Between a small motor and the ring of its planetary gearbox, both 36 mm across, goes a piece that centres one on the other. From the motor's face rise a 12.95 mm boss, 3 mm high, and a shaft ending at 11.5 mm whose pinion ends flush with it; the face has two M3 threads 25 mm apart and 6 mm deep. The ring has a recess 25 mm across and 2.1 mm deep, in which a 0.5 mm thrust plate needs a seat 1.5 mm down, and its planets run from 2.15 to 7.15 mm inside its end; four M2.5 tie screws on a 29.5 mm circle, 45° from the motor's screws, come through it and end 4.5 mm beyond. The motor's stall torque is 0.175 N·m, and 900 pieces are needed a year.

Thickness is the main choice. The tie screws want thread, but every millimetre draws the pinion out of the planets. At 5 mm the screws hold over 4.5 mm, 1.8 times their diameter, and the pinion still covers 4.35 of the planets' 5 mm. At 7 mm only 2.35 mm would be left.

The loads are small, so it is aluminium 6061, turned and then drilled and tapped. The 13 mm bore for the motor's boss and the 24.95 mm spigot for the ring are cut in one holding, which puts the motor's shaft on the ring's axis. The spigot is 1.5 mm long, and its end is the thrust plate's seat.

The two motor screws sit in counterbores that leave 2.4 mm under their heads. An M3 × 8 then enters the motor by 5.6 mm of its 6, and its head stays below the thrust plate.

The part in build123d (millimetres):

```python
"""Motor adapter. The motor bears on z = 0."""

from build123d import *

CLEARANCE = {2.5: 2.7, 3: 3.4, 4: 4.5}
EDGE = 0.3  # edge break and lead-in
GEARBOX_D = 36
ADAPTER_L = 5
RECESS_D = 25
SPIGOT_D, SPIGOT_L = RECESS_D - 0.05, 1.5
TIE_SCREWS = 4
TIE_CIRCLE_D = 29.5
TIE_ANGLE = 45
MOTOR_BOSS_D = 13
MOTOR_SCREW_SPAN = 25
MOTOR_HEAD_D, MOTOR_HEAD_DEPTH = 6, 2.6


def half_section(*points):
    """The sketch that a turned piece is revolved from, through (diameter, z) points."""
    with BuildSketch(Plane.XZ) as section:
        with BuildLine():
            Polyline(*[(d / 2, z) for d, z in points], close=True)
        make_face()
    return section.sketch


top = ADAPTER_L + SPIGOT_L
with BuildPart() as adapter:
    revolve(half_section(
        (MOTOR_BOSS_D + 2 * EDGE, 0), (GEARBOX_D - 2 * EDGE, 0), (GEARBOX_D, EDGE), (GEARBOX_D, ADAPTER_L),
        (SPIGOT_D, ADAPTER_L), (SPIGOT_D, top - EDGE), (SPIGOT_D - 2 * EDGE, top), (MOTOR_BOSS_D, top), (MOTOR_BOSS_D, EDGE)))
    with Locations((0, 0, top)), PolarLocations(MOTOR_SCREW_SPAN / 2, 2):
        CounterBoreHole(CLEARANCE[3] / 2, MOTOR_HEAD_D / 2, SPIGOT_L + MOTOR_HEAD_DEPTH)
    with PolarLocations(TIE_CIRCLE_D / 2, TIE_SCREWS, TIE_ANGLE):
        Hole(2.5 / 2)

result = adapter.part
```
